- Joins a cantilevered battery arm to the rear wall of a steel axle box.
- Datum: midpoint between two M10 bolts, one 45 mm above it and one 45 mm below, on a vertical line.
- The arm's end meets the foot square on. Its web is 4 mm thick and 150 mm high, from 80 mm above the datum to 70 mm below, with its outer face 30 mm to one side of the bolt line.
- A 50 mm wide flange runs along the web's top edge, toward the bolts and past them.
- Left and right arms are mirror images.
- Load: half of a 48 kg battery and its 2.5 kg rack, centred 560 mm behind the wall, a jockey wheel with its bracket, 4.5 kg at 700 mm, and the arm's own 2.8 kg at 290 mm, all at 3 g on rough ground, so about 530 N m.
- Outdoors, wet grass.
- 20 a year.

The 530 N m tries to peel the foot's top off the wall. Tipping about the lower edge, the upper bolt pulls with about 4.1 kN, and the web stands 26 mm to its side, so the plate bends between them. At 8 mm thick, with 80 mm of its height working, that is about 125 MPa, which S355 takes easily.

The plate is 72 × 162 mm. It reaches 6 mm past the web's outer face and past both ends of its height, which leaves a land for the fillet weld all round. Its width is centred on the bolt line, so one part serves both arms.

It is a flat laser cutting with two 11 mm holes and 5 mm corners. It is welded to the arm and powder coated with it, so the joint is covered too.

CAD program (CadQuery, mm):

```python
"""Arm foot. The origin lies between its bolts, and y is up."""

import cadquery as cq

CLEAR = {3: 3.4, 4: 4.5, 5: 5.5, 6: 6.6, 8: 9, 10: 11, 12: 13.5}
ARM_WEB_X = 349
ARM_DEPTHS = (150, 85, 36)
ARM_BOLT_ZS = (225, 315)
ARM_BOLT_X, ARM_FOOT_T, ARM_FOOT_LAND = ARM_WEB_X - 30, 8, 6
RACK_Z = 365

ARM_BOLT_Z = sum(ARM_BOLT_ZS) / 2
ARM_TOP = RACK_Z - 15

foot = (
    cq.Workplane("XY")
    .center(0, ARM_TOP - ARM_DEPTHS[0] / 2 - ARM_BOLT_Z)
    .rect(2 * (ARM_WEB_X - ARM_BOLT_X + ARM_FOOT_LAND), ARM_DEPTHS[0] + 2 * ARM_FOOT_LAND)
    .extrude(ARM_FOOT_T)
    .edges("|Z")
    .fillet(5)
)

bolt_holes = (
    cq.Workplane("XY")
    .pushPoints([(0, z - ARM_BOLT_Z) for z in ARM_BOLT_ZS])
    .circle(CLEAR[10] / 2)
    .extrude(ARM_FOOT_T)
)

result = foot.cut(bolt_holes)
```
